- Carries the piston's force to the tool plate of a 16 mm bore air cylinder.
- Datum: the face that bears on a 1.5 mm washer above the piston, z toward the plate.
- Below it: the washer's 6.4 mm hole, then a piston 12.5 mm high with a 6.3 mm bore 4.5 mm deep and 8 mm of M6 thread. A 4.5 × 1 O-ring must seal between rod and piston.
- Above it: a lip seal for an 8 mm f8 rod, lip 7.65 mm free, fitted over the plate end. Its cover's outer face is at z 48 retracted.
- The plate takes the rod from z 54 to 56, with an M5 screw 8.5 mm deep, tightened to 2 N m when extended.
- Push 201 N, pull 151 N; proof loads 302 and 226 N.
- A magnet sits nearby, read by outside switches.
- Yearly need: 5,000.

303 stainless needs no plating under the seal, cuts well and hardly disturbs the magnet's field. The rod is turned from bar and ground to 7.97 mm.

Below the shoulder, a 6.27 mm pilot centres washer and piston. A relief 4.7 mm in diameter and 1.5 mm wide ends the M6 thread and also holds the O-ring. The gap to the piston's bore is 0.8 mm, which squeezes the 1 mm cord by 20%. At proof the relief sees 226 N/17.3 mm² = 13 MPa, plus the tightening load.

The plate end tapers at 15° to 7.17 mm, so it enters the 7.65 mm lip without cutting it. Two flats, 7 mm across, take a spanner while the M5 screw is tightened. They are 7 mm long, of which 5 mm stay free below the plate. They run out at 45° by z 48.5, so even retracted they stay outside the cover and never work in the seal.

The model, in CadQuery:

```python
"""Piston rod. The origin is at the shoulder."""

from math import radians, tan
import cadquery as cq

STROKE = 40
M5 = 5
M5_CORE = 4.2
M5_SINK = 5.6
M6 = 6
DRILL_POINT = 140
BODY_L = 33 + STROKE
RING_T = 1
RING_MARGIN = 1.5
PLATE_GAP = 3.5
ROD_SEAT_DEPTH = 2
ROD_THREAD, ROD_DRILL = 11, 13.5                # depths of the M5 hole in the plate end
HEAD_COVER_H = 4.9
PAD_H = 3.1
PAD_SUNK = 2
ROD_D, ROD_PLAY, ROD_FLATS, ROD_FLATS_L = 8, 0.03, 7, 7   # f8 for the rod seal
TAPER_L, TAPER_ANGLE = 1.5, 15                  # opens the rod seal's lip
PILOT_D, PILOT_L, PILOT_PLAY = 6.3, 3, 0.03     # centres the piston on the rod
RELIEF_D = 4.7
RELIEF_W = 1.5
PISTON_H = 12.5
HOLDER_T = 1.5
STUD_L, RELIEF_AT = HOLDER_T + PISTON_H, HOLDER_T + PILOT_L
COVER_Z = RING_MARGIN + RING_T
PAD_Z = COVER_Z + HEAD_COVER_H - PAD_SUNK
PISTON_Z = PAD_Z + PAD_H
HOLDER_Z = PISTON_Z + PISTON_H
SHOULDER_Z = HOLDER_Z + HOLDER_T
PLATE_Z = BODY_L + PLATE_GAP
ROD_TOP = PLATE_Z + ROD_SEAT_DEPTH
ROD_L = ROD_TOP - SHOULDER_Z


def point_length(d):
    return d / 2 / tan(radians(DRILL_POINT / 2))


def turned(profile):
    """A solid of revolution about z from (diameter, z) corners."""
    return (
        cq.Workplane("XZ")
        .polyline([(d / 2, z) for d, z in profile])
        .close()
        .revolve(360, (0, 0, 0), (0, 1, 0))
    )


def tapping(thread, depth, point=point_length(M5_CORE)):
    """A countersunk M5 hole from z = 0 down."""
    return turned([(0, 0), (M5_SINK, 0), (M5, (M5 - M5_SINK) / 2), (M5, -thread), (M5_CORE, -thread),
                   (M5_CORE, -depth), (0, -depth - point)])


d, pilot = ROD_D - ROD_PLAY, PILOT_D - PILOT_PLAY
rod = turned([(0, 0), (d, 0), (d, ROD_L - TAPER_L), (d - 2 * TAPER_L * tan(radians(TAPER_ANGLE)), ROD_L), (0, ROD_L)])
# Pilot for holder and piston, relief, M6 stud, which ends level with the piston's nose
rod = rod.union(turned([(0, 0), (pilot, 0), (pilot, -RELIEF_AT), (RELIEF_D, -RELIEF_AT),
                        (RELIEF_D, -RELIEF_AT - RELIEF_W), (M6, -RELIEF_AT - RELIEF_W),
                        (M6, (M6 - RELIEF_D) / 2 - STUD_L), (RELIEF_D, -STUD_L), (0, -STUD_L)]))
rod = rod.cut(tapping(ROD_THREAD, ROD_DRILL).translate((0, 0, ROD_L)))
# Spanner flats; they run out at 45 degrees, so that the seal's lip slides over them
flat, foot = ROD_FLATS / 2, ROD_L - ROD_FLATS_L
spanner = (
    cq.Workplane("YZ")
    .polyline([(flat, ROD_L), (flat, foot), (flat + 1, foot - 1), (flat + 1, ROD_L)])
    .close()
    .extrude(ROD_D / 2, both=True)
)
rod = rod.cut(spanner).cut(spanner.mirror("XZ"))

result = rod
```
